A small push knob senses the lid of a music box, and this part guides its stem and ends its stroke. Measured from the top face of a 0.8 mm brass plate, the stem is 1.16 mm in diameter, with its tip 0.4 mm up when released. The knob's 5.4 mm flange then has its underside at 5.2 mm and must stop after 1.2 mm of travel. A lever lifts the flange with up to 2 N, 1.9 mm off the axis, and a fingertip may press down with 10 N. Levers beside the guide leave a radius of 1.2 mm. Nothing may stand out below the plate, where a cam turns. The knob also passes through a hole in a deck 5.6 to 6.2 mm up with 0.3 mm of room all round, and must not touch the hole's edge; when released, its flange rests against the deck's underside. Dry indoor use; 20 a year.

The guide must be slim, long and square to the plate. I turn it from free-cutting brass, which solders easily, and solder it in.

Its top is the stop, so it stands 4.0 mm above the plate: 5.2 less the 1.2 of travel. The outside is 2.2 mm, inside the 1.2 mm radius allowed. The bore is reamed to 1.2 mm, which gives the stem 0.04 mm of play. With 3.6 mm of stem in the bore, the knob can lean by 0.04 / 3.6, or under 0.05 mm at the deck, so it stays clear there. The off-centre 2 N becomes about 1 N of side load at each end of the bore.

A 1.8 mm spigot, 0.75 mm long, centres the guide and ends 0.05 mm short of the plate's underside. The shoulder above it carries the 10 N at about 9 MPa.

The part in CadQuery (millimetres):

```python
"""Knob guide."""

import cadquery as cq

SHAKE = 0.05  # the spigot ends this far short of the plate's underside
DECK_Z = 20
DECK_T = 0.6
PLATE_T = 0.8
UNDER_Z = 13
OVER_Z = UNDER_Z + PLATE_T
KNOB_FLANGE = (5.4, 0.4)
KNOB_STEM_D = 1.2
KNOB_TRAVEL = 1.2
GUIDE_D, GUIDE_SPIGOT = 2.2, 1.8
GUIDE_TOP = DECK_Z - DECK_T - KNOB_FLANGE[1] - KNOB_TRAVEL
LEAD = 0.05  # chamfer at both ends

spigot = (
    cq.Workplane("XY")
    .circle(GUIDE_SPIGOT / 2)
    .extrude(SHAKE - PLATE_T)
    .faces("<Z")
    .edges()
    .chamfer(LEAD)
)

guide = (
    cq.Workplane("XY")
    .circle(GUIDE_D / 2)
    .extrude(GUIDE_TOP - OVER_Z)
    .faces(">Z")
    .edges()
    .chamfer(LEAD)
    .union(spigot)
    .faces(">Z")
    .workplane()
    .hole(KNOB_STEM_D)
)

result = guide
```
